Design the spring-loaded pin that holds a dividing head's crank in a drilled plate. Distances run outward from the crank arm's inner face.

- The plate's face is at −14 mm. Its holes are 2.5 mm, and the pin should enter about 3 mm.
- Sector arms stand 5 mm above the plate. The pin must pull clear of them and then stop, within 10 mm of travel.
- The pin slides in a sleeve bored 11 mm from 0 to 49 mm, then 6.2 mm to 53 mm.
- A spring, 10 mm outside and 8.2 mm inside, pushes the pin inward from the sleeve's end wall. It is 34 mm long with the pin home.
- The grip has a 6 mm bore from 53 to 76.5 mm, and a 3 mm cross pin at 70 mm holds it. It rests on the sleeve when the pin is home.
- With the pin home, the hand may push it sideways against the plate with 80 N.
- Chips and oil surround it.
- 1,500 a year.

One turned piece of C45 locates in the plate, guides itself, carries the spring and ends the stroke.

The tip is 2.47 mm in diameter, for 0.03 mm of play, and goes 3 mm into the plate. It is the weak spot. An 8 mm radius therefore blends it into the cone behind. With 80 N at mid-depth, the worst section lies just inside that flare: 80 N × 3.8 mm on 2.6 mm diameter is about 180 MPa, which C45 carries.

The body is 10.92 mm in diameter and 19.5 mm long. With the pin home, 15 mm of it lies in the 11 mm bore and keeps the pin square. Its outer face, at 15 mm, seats the spring.

A 7.5 mm stem keeps the spring straight as far as 40 mm. There it steps down to 5.96 mm, and the step meets the sleeve's end wall after 9 mm of pull. That lifts the tip 1 mm above the sector arms.

The thin stem runs on to 76 mm, just inside the grip's end, with a 3 mm cross hole at 70 mm. The pin is blackened.

The part in OpenSCAD (millimetres):

```openscad
// Index pin.

$fn = 96;

PLAY = 0.03;
HUB_T = 10.5;
PLATE_T = 6;
INDEX_HOLE = 2.5;
SECTOR_Z = HUB_T + PLATE_T;
CRANK_Z = 30.5;
BARREL_BORE = 11;
BARREL_FLOOR = 49;
STEM = 6;
PIN_TIP = SECTOR_Z - 3 - CRANK_Z;
SPRING_Z = 15;
STROKE = 9;
GRIP_END = 76.5;
CROSS_Z = 70;
ROLL_PIN = 3;

tip_r = (INDEX_HOLE - PLAY) / 2;
body_r = (BARREL_BORE - 0.08) / 2;
spring_r = 7.5 / 2;
stem_r = (STEM - 0.04) / 2;
top_z = GRIP_END - 0.5;
end_chamfer = 0.4;
body_chamfer = 0.3;

// Fillet between the tip and the cone
neck_z = -10;
cone_z = -4.5;
neck_fillet = 8;
neck_angle = atan2(body_r - tip_r, cone_z - neck_z);
neck_steps = 24;

INDEX_PIN = concat(
    [
        [0, PIN_TIP],
        [tip_r - end_chamfer, PIN_TIP],
        [tip_r, PIN_TIP + end_chamfer]
    ],
    [
        for (i = [0 : neck_steps])
            let (a = 180 - neck_angle * i / neck_steps)
            [
                tip_r + neck_fillet * (1 + cos(a)),
                neck_z + neck_fillet * (sin(a) - tan(neck_angle / 2))
            ]
    ],
    [
        [body_r, cone_z],
        [body_r, SPRING_Z - body_chamfer],
        [body_r - body_chamfer, SPRING_Z],
        [spring_r, SPRING_Z],
        [spring_r, BARREL_FLOOR - STROKE],
        [stem_r, BARREL_FLOOR - STROKE],
        [stem_r, top_z - end_chamfer],
        [stem_r - end_chamfer, top_z],
        [0, top_z]
    ]
);

module cross_hole(d, z) {
    translate([0, 0, z])
        rotate([0, 90, 0])
            cylinder(d = ROLL_PIN, h = d + 1, center = true);
}

difference() {
    rotate_extrude() polygon(INDEX_PIN);
    cross_hole(STEM, CROSS_Z);
}
```
